A 3.1 kg battery sits low in the hull of a floating robot, above any water that leaks in. This part holds it from below.

From the battery's middle, x forward and y to port:
- Battery 110 along x, 226 along y, 100 high.
- Four M5 threaded bosses at x ±74, y ±70 support the tray, 25 mm above the hull's floor.
- Two straps cross over the battery at y ±70, bolt to the same bosses, and hold it down and along x. Below each, under the battery, lies a soft pad, 20 wide.
- Along y the tray itself must hold the battery, through soft buffers 2.1 mm thick as fitted.
- The robot may be stood on its side when carried, so 30 N acts along y.
- Free length: 87 mm aft of the middle, 110 forward.
- Air and water must pass through. 30 a year.

The straps already hold the battery down and fore and aft, so the tray only needs a floor and two stops along y. A blank of 1.52 mm 5052, laser-cut with one lip folded up at each end, does both, with no tool to pay for.

The lips' inner faces are 230.2 mm apart, which leaves 2.1 mm for the buffer at each end of the battery. They are 14 mm high. That is ample for 30 N spread along a buffer about as long as the battery's side.

The floor is 170 mm long, which puts the screw holes' centres 11 mm from its edges. A window of 140 × 104 mm under the battery lets air and water through and saves weight. It ends at y ±52, so the pads, from y 60 to 80, lie fully on metal.

The model, in FreeCAD:

```python
"""Battery tray."""

import FreeCAD as App
import Part
from FreeCAD import Vector

THIN = 1.52
BEND_R = 2.0
CLEAR = {3: 3.4, 4: 4.5, 5: 5.5, 6: 6.6}
BATTERY_X = 211
TRAY_LIP = 14
BATTERY_W = 226
PAD_FITTED = 2.1
TRAYS = {  # middle x, length, half width, screws at +-x and +-y
    "power": (-255, 130, 148, 54, 132),
    "control": (36, 176, 148, 78, 132),
    "battery": (BATTERY_X, 170, BATTERY_W / 2 + PAD_FITTED + THIN, 74, 70)}
TRAY_WINDOWS = {  # y, length, width; air and bilge water pass through them
    "power": [(-35, 66, 96), (55, 38, 34), (112, 80, 44)],
    "control": [(-75, 140, 72), (18, 86, 54), (80, 66, 36)],
    "battery": [(0, 140, 104)]}


def round_bottom_box(length, half, bottom, top, radius):
    """A box along x, centred in x and y, with its two long bottom edges rounded."""
    box = Part.makeBox(length, 2 * half, top - bottom, Vector(-length / 2, -half, bottom))
    edges = [e for e in box.Edges
             if abs(e.CenterOfMass.z - bottom) < 0.001 and abs(e.CenterOfMass.x) < 0.001]
    return box.makeFillet(radius, edges)


def tray_screws(tray):
    x, y = TRAYS[tray][3:]
    return [(i * x, j * y) for j in (1, -1) for i in (1, -1)]


name = "battery"

length, half = TRAYS[name][1:3]
outside = round_bottom_box(length, half, 0, TRAY_LIP, BEND_R + THIN)
inside = round_bottom_box(length + 2, half - THIN, THIN, TRAY_LIP + 1, BEND_R)
part = outside.cut(inside)

for x, y in tray_screws(name):
    part = part.cut(Part.makeCylinder(CLEAR[5] / 2, 4 * THIN, Vector(x, y, -2 * THIN)))

for y, length, width in TRAY_WINDOWS[name]:
    window = Part.makeBox(length, width, 3 * THIN, Vector(-length / 2, y - width / 2, -THIN))
    corners = [e for e in window.Edges if abs(e.CenterOfMass.z - THIN / 2) < 0.001]
    part = part.cut(window.makeFillet(6, corners))

result = part.removeSplitter()
Part.show(result)
```
